- A small roller that feels whether a hoist rope is taut. It sits on a spring-loaded safety catch and leans on the rope.
- Axle: a shoulder screw, 8 mm diameter with 12 mm between its head and the catch.
- Rope: 4 mm galvanised wire rope, its axis 11.5 mm from the axle's axis and midway along the shoulder.
- The spring presses the roller on the rope with about 30 N.
- The rope passes at 0.1 m/s, up and down, all day.
- It must not wear the rope or need grease. Grit and water reach it.
- 600 a year.

Nylon is softer than the rope's wires and runs dry on a steel shoulder, so the roller wears and the rope does not. PA6 rod is turned with groove and bore in one chucking, so that the groove runs true.

The rope's place fixes the groove: 11.5 less the rope's 2 mm radius puts its floor at 9.5 mm radius. The floor is 3 mm wide and the flanks open at 45 degrees to 6 mm. A 4 mm rope therefore settles on the floor and is guided back if it wanders. The outside diameter is 22 mm, which makes the groove 1.5 mm deep.

The length of 11.4 mm leaves 0.6 mm of float on the shoulder. The bore is 8.2 mm, because wet nylon swells. Pressure in it is only 30 / (8 × 11.4) = 0.3 MPa.

The part in CadQuery (millimetres):

```python
"""Catch roller."""

import cadquery as cq

SHOULDER_L = 12
BOLT_PIVOT = 8.2  # the bore, which runs on the screw's 8 mm shoulder


def span(width):
    return (-width / 2, width / 2)


def turned(profile):
    """Revolves (radius, z) corners about Z."""
    return cq.Workplane("XZ").polyline(profile).close().revolve(360, (0, 0), (0, 1))


def grooved_roller(start, end):
    """Its groove lies on z = 0."""
    return turned([(BOLT_PIVOT / 2, start), (11, start), (11, -3), (9.5, -1.5), (9.5, 1.5), (11, 3), (11, end), (BOLT_PIVOT / 2, end)])


result = grooved_roller(*span(SHOULDER_L - 0.6))
```
